- Keeps a chain sprocket at its distance from a ball bearing on the shaft of a roller brush.
- Datum: the bearing's outer face.
- Shaft: 12 mm, running through.
- Bearing: 6001, inner ring 17.1 mm across. The fixed lip of its housing has a 23 mm opening, which the spacer passes through.
- Sprocket: hub face 8.5 mm from the datum, hub 26 mm across.
- An M5 screw in the shaft's end clamps sprocket, spacer and inner ring together with about 3.5 kN.
- Turns with the shaft at 450 rpm, in a greased, closed case.
- Quantity: 300 a year.

This ring passes the screw's clamping force from the sprocket to the bearing, so it must be square and must not creep. I turn it from 303 stainless bar in one chucking, which keeps faces and bore true to each other.

Its length is the 8.5 mm between the two faces. The 12.1 mm bore slides over the shaft by hand. Outside I choose 16 mm: it presses only on the inner ring, which ends at 17.1 mm, and leaves 3.5 mm all round to the housing's fixed lip.

One outer edge has a 0.3 mm chamfer, and tumbling takes off the burrs. The chamfered face is the smaller one, with 71 mm², and carries 3,500 / 71 = 49 MPa, far below yield.

CAD program (build123d, mm):

```python
"""Sprocket spacer."""

from build123d import *

BEARINGS = {"6001": (12, 28, 8, 17.1), "6803": (17, 26, 5, 19.9), "6903": (17, 30, 7, 21.2), "608": (8, 22, 7, 12.5), "6800": (10, 19, 5, 12.9)}  # bore, outside, width, inner ring
JOURNAL_D, CUP_SEAT_D, BRUSH_BEARING_W = BEARINGS["6001"][:3]
DRIVE_X = -560
CUP_FLOOR = 0.5
SPROCKET_X = DRIVE_X - 8
SPROCKET_SPACER_D = 16


def contour(steps):
    """Corners (diameter, z) of a turned outline; a third number chamfers that corner."""
    points = []
    for k, (d, z, *size) in enumerate(steps):
        if not size:
            points.append((d, z))
            continue
        for other in (steps[k - 1], steps[(k + 1) % len(steps)]):
            way = Vector((other[0] - d) / 2, other[1] - z).normalized() * size[0]
            points.append((round(d + 2 * way.X, 3), round(z + way.Y, 3)))
    return points


def half_section(steps):
    with BuildSketch(Plane.XZ) as section:
        with BuildLine():
            Polyline(*[(d / 2, z) for d, z in contour(steps)], close=True)
        make_face()
    return section.sketch


SPROCKET_SPACER_L = DRIVE_X + CUP_FLOOR - SPROCKET_X
SLIP_BORE = JOURNAL_D + 0.1
SPROCKET_SPACER = [(SLIP_BORE, 0), (SPROCKET_SPACER_D, 0), (SPROCKET_SPACER_D, SPROCKET_SPACER_L, 0.3), (SLIP_BORE, SPROCKET_SPACER_L)]

with BuildPart() as spacer:
    revolve(half_section(SPROCKET_SPACER), Axis.Z)

result = spacer.part
```
